We need 3,000 servo motor shafts a year, for 6,000 rpm. Stations are from the mounting face, plus toward the driven machine.

- Output: 16 k6, ending at +40, shoulder at +4. Key 5 x 5 x 25 from +5.5; M5 thread 12.5 deep.
- Lip seal for 20 mm: -4.5 to +2.5.
- Front bearing: 20 x 14, from -7.5 back; it locates the shaft.
- Rotor core, 20 bore, with a 4 mm aluminium ring of 19.97 bore at each end: -33 to -69, all pressed on.
- Brake hub: 17 bore, 9.5 long, from -79 back; key 5 x 5 x 8.
- Rear bearing: 15 x 11, from -111 back, with a 1.5 mm support washer in front of it.
- Encoder: 1:3 taper, 8 mm at its mouth, at -126; M3 centre screw.

Loads: 260 N sideways at +20, 3.78 N m driving, 4.5 N m braking, up to 110 °C.

Everything is round about one axis, so the shaft is turned from C45, which also hardens where the seal runs. The seats are ground.

A 26 mm collar from -21.5 to -33 is the largest step. The front bearing stops against one side and the rotor against the other. Diameters fall from there toward both ends, so each part slides freely to its own seat. Presses are light: 20.01 for the front bearing, 20.03 for the core and 15.01 for the rear bearing. As drawn, the core's seat begins at -69 with a square edge, which can shave the aluminium rings, 0.06 tight, as they are pressed on. It must get a 15° taper there, from 20.03 at -69 down to the 19.5 neck at -70.

Grooves for retaining rings lock the front bearing and the brake hub. The output keyway runs out at the end; the hub's is closed.

Bending is greatest at the front bearing: 260 × 34.5 / 785 = 11 MPa. The brake key is more heavily loaded. 4.5 N m at 8.5 mm is 529 N, on 3 mm of straight key standing 2 mm proud: 88 MPa, which steel carries.

CAD program (FreeCAD, mm):

```python
"""Shaft."""

import FreeCAD as App
import Part
from FreeCAD import Vector
from math import radians, tan

PITCH = {2.5: 0.45, 3: 0.5, 4: 0.7, 5: 0.8, 8: 0.75}
LEAD_IN = 0.5
PILOT_H = 3
FRONT_BEARING = (20, 47, 14)  # 6204
X_FRONT_BEARING = -7.5  # its outer face
X_FRONT_RING = X_FRONT_BEARING - FRONT_BEARING[2]
SHEETS = 80
SHEET_T = 0.35
STACK_L = SHEETS * SHEET_T
X_STACK = -37  # its front face
X_STACK_END = X_STACK - STACK_L
SHAFT_D, SHAFT_END = 16.01, 40  # 16 k6
X_SHOULDER = PILOT_H + 1  # a hub drawn home stays clear of the flange and the seal
KEY_W, KEY_DEPTH, KEY_L, X_KEY = 5, 3, 25, 5.5
KEYWAY_W = 4.97  # P9: the keys are tight between its flanks
END_TAP, END_TAP_L, END_CENTRE = 5, 12.5, 7
SEAL_TRACK_D, FRONT_SEAT_D, COLLAR_D, CORE_SEAT_D, NECK_D, HUB_SEAT_D, REAR_SEAT_D, TAIL_D = 19.95, 20.01, 26, 20.03, 19.5, 17, 15.01, 14
FRONT_CLIP = (19, 1.3, 1.2)  # DIN 471, 20: groove, its width, thickness
HUB_CLIP = (16.2, 1.1, 1)  # DIN 471, 17
X_HUB, HUB_L, HUB_KEY_L = -79, 9.5, 8
X_TAIL = -126
TAPER_D, TAPER_L, TAPER = 8, 7.5, 1 / 3  # encoder's 1:3 stub
TAIL_TAP_L = 14.5
RING_T = 4
X_COLLAR, X_CORE_SEAT = X_STACK + RING_T, X_STACK_END - RING_T
REAR_BEARING = (15, 35, 11)  # 6202
X_REAR_BEARING = -111  # its front face
SUPPORT_T = 1.5
X_WAVE = X_REAR_BEARING - REAR_BEARING[2]


def turned(profile):
    """Revolves a profile of (r, z) about z."""
    points = [Vector(r, 0, z) for r, z in profile]
    face = Part.Face(Part.makePolygon(points + points[:1]))
    return face.revolve(Vector(0, 0, 0), Vector(0, 0, 1), 360)


def tube(inner, outer, z0, z1):
    return turned([(inner / 2, z0), (outer / 2, z0), (outer / 2, z1), (inner / 2, z1)])


def drill_point(d):
    return d / 2 / tan(radians(59))


def tap_drill(d, depth):
    """Diameter and depth of the hole for a thread of that depth."""
    return d - PITCH[d], depth + 2 * PITCH[d]


def tapped(d, depth, z, way):
    """A tapped hole on the axis, sunk from z; way is 1 towards +z, -1 towards -z."""
    core, deep = tap_drill(d, depth)
    profile = [(0, 0), (d / 2, 0), (d / 2, depth), (core / 2, depth), (core / 2, deep), (0, deep + drill_point(core))]
    return turned([(r, z + way * h) for r, h in profile])


def keyway(d, middle, length):
    """A round-ended slot along z, sunk into the +y side of diameter d."""
    r, y = KEYWAY_W / 2, d / 2 - KEY_DEPTH
    z0, z1 = middle - length / 2 + r, middle + length / 2 - r
    a, b, c, e = Vector(-r, y, z0), Vector(-r, y, z1), Vector(r, y, z1), Vector(r, y, z0)
    wire = Part.Wire([
        Part.LineSegment(a, b).toShape(),
        Part.Arc(b, Vector(0, y, z1 + r), c).toShape(),
        Part.LineSegment(c, e).toShape(),
        Part.Arc(e, Vector(0, y, z0 - r), a).toShape(),
    ])
    return Part.Face(wire).extrude(Vector(0, KEY_W, 0))


X_FRONT_CLIP = X_FRONT_BEARING + FRONT_CLIP[1]
X_HUB_END = X_HUB - HUB_L
X_HUB_KEY = X_HUB - HUB_L / 2
SHAFT_STEPS = [(SHAFT_D, X_SHOULDER), (SEAL_TRACK_D, X_FRONT_CLIP - 0.5), (FRONT_SEAT_D, X_FRONT_RING), (COLLAR_D, X_COLLAR), (CORE_SEAT_D, X_CORE_SEAT),
               (NECK_D, X_HUB), (HUB_SEAT_D, X_REAR_BEARING + SUPPORT_T), (REAR_SEAT_D, X_WAVE), (TAIL_D, X_TAIL)]
SHAFT_GROOVES = [(FRONT_CLIP[0], X_FRONT_CLIP, X_FRONT_BEARING), (HUB_CLIP[0], X_HUB_END, X_HUB_END - HUB_CLIP[1])]
TAPER_BORE = [(TAPER_D / 2, X_TAIL), ((TAPER_D - TAPER * TAPER_L) / 2, X_TAIL + TAPER_L)]


def shaft_profile():
    """The outline from the shaft's end to its tail, with a chamfer at both ends and on the larger steps, but none on the collar or the core's seat."""
    points, start = [], SHAFT_END
    sizes = [0, *[d for d, _ in SHAFT_STEPS], 0]
    for (d, stop), before, after in zip(SHAFT_STEPS, sizes, sizes[2:]):
        r = d / 2
        points += [(r - LEAD_IN, start), (r, start - LEAD_IN)] if d - before > 1.5 and d != COLLAR_D else [(r, start)]
        points += [(r, stop + 0.3), (r - 0.3, stop)] if d - after > 0.9 and d != COLLAR_D else [(r, stop)]
        start = stop
    return points


shaft = turned([(0, SHAFT_END), *shaft_profile(), (0, X_TAIL)])
for d, z0, z1 in SHAFT_GROOVES:
    shaft = shaft.cut(tube(d, COLLAR_D, z0, z1))
# Keyways: the output's runs out at the end, the brake hub's is closed
for d, middle, length in ((SHAFT_D, X_KEY + KEY_L, 2 * KEY_L), (HUB_SEAT_D, X_HUB_KEY, HUB_KEY_L)):
    shaft = shaft.cut(keyway(d, middle, length))
shaft = shaft.cut(tapped(END_TAP, END_TAP_L, SHAFT_END, -1))
shaft = shaft.cut(turned([(0, SHAFT_END), (END_CENTRE / 2, SHAFT_END), (0, SHAFT_END - END_CENTRE / 2)]))
shaft = shaft.cut(turned([(0, X_TAIL), *TAPER_BORE, (0, X_TAIL + TAPER_L)]))
shaft = shaft.cut(tapped(3, TAIL_TAP_L, X_TAIL, 1))

result = shaft
Part.show(result)
```
